- The stiff back of a gym machine's chest pad. Datum: the middle of the pad's lower edge.
- The finished pad is 174 mm wide and 340 mm high, with a half-round top and lower corners of 20 mm radius.
- Foam covers the front. A cover 1 mm thick wraps round the edge, and a 16 mm hem is turned under the back. The hem is held by staples with 10 mm legs and a crown 0.5 mm thick.
- The back must lie flat on a steel plate, 6.35 mm thick and of the same outline as the finished pad. Four M8 screws come through it, 45 mm either side of the middle, 60 and 250 mm up. Their T-nuts go in from the front, with barrels 10 mm across and 11 mm long.
- The user leans on the pad with 500 N.
- 300 a year.

The steel plate takes the 500 N directly, so the board hardly bends. What it must do is hold staples and nuts. Plywood of 18 mm does both: the 10 mm staple legs stay inside it, and so do the 11 mm barrels.

The edge is set in 1 mm all round for the cover, which makes the board 172 × 338 mm. On the back, a rebate 1.5 mm deep runs round the rim to 16.5 mm from the pad's edge. It takes the hem and the staple crowns, 1 + 0.5 mm, so the pad sits flat on the steel and does not rock on its hem.

The four 10 mm holes fit the T-nut barrels and stay 20 mm clear of the rebate at the sides. Outline, rebate and holes are all routed, so no special tooling is needed for 300 boards.

CAD program (CadQuery, mm):

```python
"""Chest board."""

import cadquery as cq

PAD_CORNER = 20
BOARD, COVER = 18, 1  # thickness of the plywood and of the cover
HEM = 16
REBATE = 1.5
CHEST = (174, 340)
CHEST_SCREWS = [(x, y) for x in (-45, 45) for y in (60, 250)]
T_NUT_D = 10


def chest_outline(inset):
    half, shoulder = CHEST[0] / 2 - inset, CHEST[1] - CHEST[0] / 2
    return (
        cq.Sketch()
        .segment((-half, shoulder), (-half, inset))
        .segment((half, inset))
        .segment((half, shoulder))
        .arc((half, shoulder), (0, shoulder + half), (-half, shoulder))
        .assemble()
        .vertices("<Y")
        .fillet(PAD_CORNER - inset)
        .reset()
    )


outline = chest_outline
screws = CHEST_SCREWS

result = (
    cq.Workplane("XY")
    .placeSketch(outline(HEM + 0.5))
    .extrude(REBATE)
    .union(
        cq.Workplane("XY", origin=(0, 0, REBATE))
        .placeSketch(outline(COVER))
        .extrude(BOARD - REBATE)
    )
    .faces(">Z")
    .workplane(origin=(0, 0, 0))
    .pushPoints(screws)
    .hole(T_NUT_D)
)
```
